If a limit switch fails, the moving bridge of a measuring machine runs against a fixed metal block at each end of its travel. A pad between them softens the blow.

- Bridge: about 64 kg at 200 mm/s, with the motor pushing up to 2,000 N.
- What arrives is a flat aluminium face, 48 mm wide, from 30 to at least 45 mm above the granite. Below 30 mm, the guide's end cap with its wipers arrives in the same plane and must not be hit.
- What stands there is a block with a flat face 40 mm wide, from 0 to 45 mm above the granite, on the same centre line. The block's position can be set to suit a pad of up to 10 mm. The pad is glued to the block.
- Grease from the guides may reach the pad.
- Two per machine, 240 a year.

The two faces overlap over 40 mm of width and 15 mm of height, so the pad is 40 × 14 mm and sits at the block's top edge. Rubber lower down would hit the guide's end cap.

Under the full 2,000 N the pressure is 2,000/560 = 3.6 MPa, which a firm rubber stands for a rare hit. The bridge brings ½ × 64 × 0.2² = 1.3 J. At 6 mm thick, a pad that gives by a quarter takes ½ × 2,000 × 0.0015 = 1.5 J. The turning screw, pulleys and rotor bring about 0.9 J more, which makes 2.2 J, so the pad gives by more than a quarter. The motor may still push, and then 2,000 N of rubber only balances it. At the same stiffness the pad stops the bridge after about 3.9 mm: it takes ½ × 5,200 × 0.0039 = 10.1 J, against 2.2 + 2,000 × 0.0039 = 10.0 J. That is 5,200/560 = 9.3 MPa, and more if the rubber stiffens on the way. Rubber keeps its volume, so a pad squeezed from 6 to 2.1 mm spreads from 560 to 560 × 6/2.1 = 1,600 mm², or by about 7 mm on each side. Its lower edge lies only 1 mm above the guide's end cap, so the pad as drawn presses on the end cap, which it must not.

The pad must become harder, lower and thicker: polyurethane of about 95 Shore A, 40 mm wide, 10 mm high and 10 mm thick, at the block's top edge, with the block set back by 4 mm. If it gives by a quarter at 5,000 N, it stops the bridge after 2.8 mm: it takes ½ × 5,600 × 0.0028 = 7.8 J, against 2.2 + 2,000 × 0.0028 = 7.8 J. That is 5,600/400 = 14 MPa. It spreads by about 1.5 mm on each side, and has 5 mm of room above the end cap. How far this pad really gives, and whether pad and block stand it, is to be tested with the motor pushing, before the pads are ordered.

Grease swells natural rubber, so the pad as drawn is NBR; polyurethane stands grease too. Either comes as sheet of the right thickness. The outline is a plain rectangle, so it is cut without a mould: NBR by laser, polyurethane by water jet.

CAD program (CadQuery, mm):

```python
"""Y stop pad."""

import cadquery as cq

# sized for the motors' peak thrust
wide = 40
high = 45
pad_high = 14
pad_t = 6

result = (
    cq.Workplane("XY", origin=(0, 0, high - pad_high))
    .box(pad_t, wide, pad_high, centered=(False, True, False))
)
```
